- Sits between a contactor's moving copper bridge and its contact spring, and keeps the spring centred without a hole in the copper.
- Datum: centre of the bridge's flat top, which is 12 mm wide.
- Spring: 8 mm outside, 0.8 mm wire, pressing with 9.5 to 12.5 N.
- Bridge and seat work inside a window through a plastic tower. The tower is 15 mm long; the window is 9.6 mm wide at its tightest up to 3.3 mm above the datum, and over 12.4 mm wide from 4.4 mm up.
- The seat enters along the tower through the wide part and drops onto the bridge. After that it mustn't slide out either way.
- It rises 2 mm with the bridge at each closing.
- Arcs burn close by; air to 65 °C.
- Three in each contactor: 150,000 a year.

The window itself can hold the seat, if the seat is narrow inside the tower and wide outside it. I make it 20 mm long and 12 mm wide, notched to 9.2 mm over a length of 15.8 mm. It passes through the upper part of the window, drops, and then its four ears stand 0.4 mm beyond the tower's faces. The play is only about 0.2 mm each way, since the 0.8 mm radii in the notches meet the window's edges first. When it rises by 2 mm its top is at 2.8 mm, still in the narrow part.

The spring's inside is 6.4 mm, so a collar 5.76 mm across centres it. The collar is drawn up from the sheet round a 5 mm hole and stands 1.3 mm high, enough to hold the end coil.

Plain DC01 steel, 0.76 mm thick, draws well and carries 12.5 N easily, since it lies flat on the copper. The collar is drawn first, then the outline is blanked, and the part is zinc plated.

CAD program (FreeCAD, mm):

```python
"""Spring seat."""

import FreeCAD as App
import Part
from FreeCAD import Vector

BRIDGE_W = 12
WAIST_W = 9.2
WAIST_L = 15.8
SEAT_T, SEAT_L, SEAT_HOLE, SEAT_COLLAR = 0.76, 20, 5, 1.3


def upright_edges(shape):
    return [e for e in shape.Edges if e.BoundBox.ZLength > SEAT_T / 2]


# A bar that is notched on both sides for the walls of a tower.
seat = Part.makeBox(BRIDGE_W, SEAT_L, SEAT_T, Vector(-BRIDGE_W / 2, -SEAT_L / 2, 0))
seat = seat.makeFillet(1, upright_edges(seat))
notch_w = BRIDGE_W - WAIST_W
for x in (-BRIDGE_W / 2, BRIDGE_W / 2):
    corner = Vector(x - notch_w / 2, -WAIST_L / 2, -1)
    seat = seat.cut(Part.makeBox(notch_w, WAIST_L, SEAT_T + 2, corner))

# Inner corners of the notches, then the corners at their mouths
seat = seat.makeFillet(
    0.8,
    [e for e in upright_edges(seat) if abs(e.CenterOfMass.x) < WAIST_W / 2 + 0.1],
)
seat = seat.makeFillet(
    0.5,
    [
        e
        for e in upright_edges(seat)
        if abs(e.CenterOfMass.x) > BRIDGE_W / 2 - 0.1
        and abs(e.CenterOfMass.y) < WAIST_L / 2 + 0.1
    ],
)

collar = Part.makeCylinder((SEAT_HOLE + SEAT_T) / 2, SEAT_T + SEAT_COLLAR)
hole = Part.makeCylinder(SEAT_HOLE / 2, SEAT_T + SEAT_COLLAR + 2, Vector(0, 0, -1))
seat = seat.fuse(collar).cut(hole).removeSplitter()

result = seat
Part.show(result)
```
